A robot's wire feeder has an 80 W motor and cable connections in its rear half. This part closes that half and must let the heat out while spatter and dust fall from above.

- The case is 302 mm long and 204 high. Its end walls have a 45 degree bevel, 24 × 24 mm, at the upper edge.
- The part covers the rear side from the bottom edge up, and the top as far as a seam 91.5 mm from the rear face. A hinged door begins at that seam.
- Fixings are M5. Two are in the rear side, 16 mm up and 37 and 255 mm from the inlet end. Two are in the top, 26 mm from the seam, at 79 and 223 mm.
- Hinge leaves are welded on along the seam at 79 and 223 mm.
- The motor is 62 mm across, centred 159 mm along and 92 mm up.
- Fitters remove it for repairs. 400 a year.

I make side, bevel and top from one sheet, so that the seam at the door is the only long joint on which spatter lands. It is 1.5 mm DC01, sheared, punched and folded twice by 45 degrees to follow the end walls. The top ends 0.25 mm short of the seam, which leaves the door room to move.

Plain holes would let spatter in, so the side has twelve louvres that open downward. Each is 62 mm long and stands 6 mm out. They lie in two rows below the motor and two above it, so air enters low and leaves high. Together they open about 12 × 245 = 2,900 mm². A turret press pierces and forms them with a standard tool, so they need no die of their own.

Four 5.5 mm holes take the M5 screws. With those out, the cover lifts off together with the hinged door.

CAD program (build123d, mm):

```python
"""Feeder cover, drawn with its rear side flat.

x runs up from the bottom edge, y along the case toward the inlet end, which lies at y = 189, and z out of the case.
"""

import math
from build123d import *

X, Y, Z = Vector(1, 0, 0), Vector(0, 1, 0), Vector(0, 0, 1)
CLEAR = {3: 3.4, 4: 4.5, 5: 5.5, 6: 6.6, 8: 9, 10: 11, 12: 13.5}
FEEDER_X, FEEDER_Y, FEEDER_Z, FEEDER_SEAM, FEEDER_BEVEL, FEEDER_SHEET, SEAM_GAP = (-189, 113), (-126, 31), (136, 340), -34.5, 24, 1.5, 0.25
LOUVRE, LOUVRE_X, LOUVRE_Z = (62, 12, 6), (-118, -42, 34), (172, 192, 272, 292)
HINGE_X = (-110, 34)
HOOD_SCREWS = [(-152, 152), (66, 152)]
TOP_SCREW = 26


def across(axis):
    """The two axes in which outlines across this one are given: (y, z), (x, z) or (x, y)."""
    return (Y, Z) if abs(axis.X) > 0.5 else (X, Z) if abs(axis.Y) > 0.5 else (X, Y)


def spots(axis, level, points):
    u, v = across(axis)
    return [u * p[0] + v * p[1] + Vector(*map(abs, axis)) * level for p in points]


def loop(points, radii):
    """A closed line through the points, each corner rounded by its radius."""
    corners = []
    for k, (p, r) in enumerate(zip(points, radii)):
        a, b = (points[k - 1] - p).normalized(), (points[(k + 1) % len(points)] - p).normalized()
        half = math.radians(a.get_angle(b)) / 2
        corners.append((p + a * (r / math.tan(half)), p + (a + b).normalized() * (r / math.sin(half) - r), p + b * (r / math.tan(half))) if r else (p,))
    edges = []
    for corner, following in zip(corners, corners[1:] + corners[:1]):
        if len(corner) == 3:
            edges.append(Edge.make_three_point_arc(*corner))
        if (following[0] - corner[-1]).length > 1e-5:
            edges.append(Edge.make_line(corner[-1], following[0]))
    return Wire(edges)


def outline(axis, level, points):
    """Corners are (u, v) or (u, v, radius)."""
    return loop(spots(axis, level, points), [p[2] if len(p) > 2 else 0 for p in points])


def oblong(u0, u1, v0, v1, r=0):
    return [(u0, v0, r), (u1, v0, r), (u1, v1, r), (u0, v1, r)]


def cut_all(solids):
    """Many tools that don't touch each other, at once."""
    add(list(solids), mode=Mode.SUBTRACT)


K_FACTOR = 0.38


def unfolded(legs, angles, t):
    """Legs are measured to the corners of the outside face; inside radius t. Gives the flat's length, and its bends (middle, angle)."""
    at, bends = 0, []
    for leg, angle in zip(legs, angles):
        back, allowance = 2 * t * math.tan(math.radians(abs(angle)) / 2), math.radians(abs(angle)) * t * (1 + K_FACTOR)
        bends.append((at + leg - back + allowance / 2, angle))
        at += leg - 2 * back + allowance
    return at + legs[-1], bends


def folded(flat, bends, t):
    """The flat folded along lines of constant x; what lies before the first bend stays on z = 0."""
    box, place, start, parts = flat.bounding_box(), Location(), None, []
    strip = lambda a, b: (flat & Face(outline(Z, 0, oblong(a, b, box.min.Y - 1, box.max.Y + 1)))).faces()
    for middle, angle in bends:
        half = math.radians(abs(angle)) * t * (1 + K_FACTOR) / 2
        parts += [Solid.extrude(f, Z * t).moved(place) for f in strip(box.min.X - 1 if start is None else start, middle - half)]
        hinge = Axis((middle - half, 0, 2 * t if angle > 0 else -t), -Y if angle > 0 else Y)
        for f in strip(middle - half, middle + half):
            ends = f.bounding_box()
            parts.append(Solid.revolve(Face(outline(X, middle - half, oblong(ends.min.Y, ends.max.Y, 0, t))), abs(angle), hinge).moved(place))
        place, start = place * Pos(hinge.position) * Rot(0, -angle, 0) * Pos(-hinge.position) * Pos(-2 * half, 0, 0), middle + half
    parts += [Solid.extrude(f, Z * t).moved(place) for f in strip(box.min.X - 1 if start is None else start, box.max.X + 1)]
    return parts[0].fuse(*parts[1:]) if bends else parts[0]


def blank(points, holes=(), windows=()):
    """A flat with round holes (points, diameter) and windows (outlines)."""
    rounds = [Wire.make_circle(d / 2, Plane(origin=(*p, 0))) for places, d in holes for p in places]
    return Face(outline(Z, 0, points), rounds + [outline(Z, 0, w) for w in windows])


def sheet_piece(flat, bends, t):
    with BuildPart() as piece:
        add(folded(flat, bends, t))
    return piece.part


FEEDER_HIGH = FEEDER_Z[1] - FEEDER_Z[0]


def feeder_side(top):
    return unfolded([FEEDER_HIGH - FEEDER_BEVEL, FEEDER_BEVEL * math.sqrt(2), top - FEEDER_BEVEL - SEAM_GAP], [-45, -45], FEEDER_SHEET)


def flat_feeder_cover():
    length, bends = feeder_side(FEEDER_SEAM - FEEDER_Y[0])
    return oblong(0, length, -FEEDER_X[1], -FEEDER_X[0]), [([(z - FEEDER_Z[0], -x) for x, z in HOOD_SCREWS] + [(length + SEAM_GAP - TOP_SCREW, -x) for x in HINGE_X], CLEAR[5])], [], bends, FEEDER_SHEET


def sheet(flat):
    points, holes, windows, bends, t = flat()
    return sheet_piece(blank(points, holes, windows), bends, t)


LOUVRES = [(z - FEEDER_Z[0], -x) for z in LOUVRE_Z for x in LOUVRE_X]

(long, wide, high), t = LOUVRE, FEEDER_SHEET

def hood(z):
    return Solid.make_loft([outline(Z, z, oblong(-wide / 2, wide / 2, -long / 2, long / 2)), outline(Z, z + high, oblong(-wide / 2, 0.02 - wide / 2, high - long / 2, long / 2 - high))], ruled=True)

with BuildPart() as cover:
    add(sheet(flat_feeder_cover))
    add([hood(t).moved(Pos(*p, 0)) for p in LOUVRES])
    cut_all(hood(0).moved(Pos(*p, 0)) for p in LOUVRES)

result = cover.part
```
